- A pair of these keeps the feed shoe of a tablet press straight as it slides over its table.
- Datum: die axis and table top; y runs back. The table is 190 mm wide.
- The shoe has a plastic runner on each side. Their outer faces are 160 mm apart, and their lower edges 8 mm above the table at mid-length, 10 mm at the ends. They sink 2 mm with wear. They travel between y = -125 and 320.
- Three M8 studs a side stand in the table at x = ±87.5, y = -120, 95 and 305. Each has a 12 mm collar whose underside is 12 mm above the table.
- Pillars for the spout stand on the table at x = ±82, y = 350.
- Strokes of 250 mm at 300 mm/s, 8 cycles a minute. The rails steer; they don't carry the shoe.
- Chlorine granules get everywhere here.
- 120 a year, one shape for both sides.

Steering a shoe takes little force, so a plain strip will do, milled from 16 mm wide bar. It must be 316, not 304: damp chlorine granules pit 304, most of all in the crevice between rail and table. 316 holds out longer but isn't proof against them either, so brush the granules off, and dry the table after any wash.

It is 14.8 mm wide. With its outer side on the table's edge, at 95 mm, its inner side stands at 80.2 mm. That leaves the runner 0.2 mm a side, close enough to keep the shoe straight.

The height of 12 mm fits under the studs' collars, which clamp the rail to the table, so it needs no screws of its own. It overlaps the runner by 4 mm at mid-length, and by more as the runner wears down.

The length is 445 mm, from y = -130 to 315. That covers the runner's whole way but for the last 5 mm at the back, and stays clear of the pillars behind.

The three holes are 8.2 mm, for a close fit on the studs. They go straight through a plain rectangle, so the same piece turned over serves the other side.

CAD program (FreeCAD, mm):

```python
"""Guide rail, as it lies on the +x side. x = 0 is the line of the studs, 87.5 from the die axis; z = 0 is the rail's mid-height, 6 above the table."""

import FreeCAD as App
import Part
from FreeCAD import Vector

UP = Vector(0, 0, 1)
FEED_W = 190
GUIDE_Y0 = -130
GUIDE_Y1 = 315
GUIDE_W = 14.8
GUIDE_H = 12
STUD_X = 87.5
SPRING_STUD_YS = (-120, 305)
MIDDLE_STUD_Y = 95
STUD_THREAD = 8
STUD_HOLE = STUD_THREAD + 0.2
STUD_YS = (*SPRING_STUD_YS, MIDDLE_STUD_Y)

width = GUIDE_W
height = GUIDE_H

edge = FEED_W / 2 - STUD_X
rail = Part.makeBox(width, GUIDE_Y1 - GUIDE_Y0, height, Vector(edge - width, GUIDE_Y0, -height / 2))
holes = [Part.makeCylinder(STUD_HOLE / 2, height, Vector(0, y, -height / 2), UP) for y in STUD_YS]

result = rail.cut(holes)
Part.show(result)
```
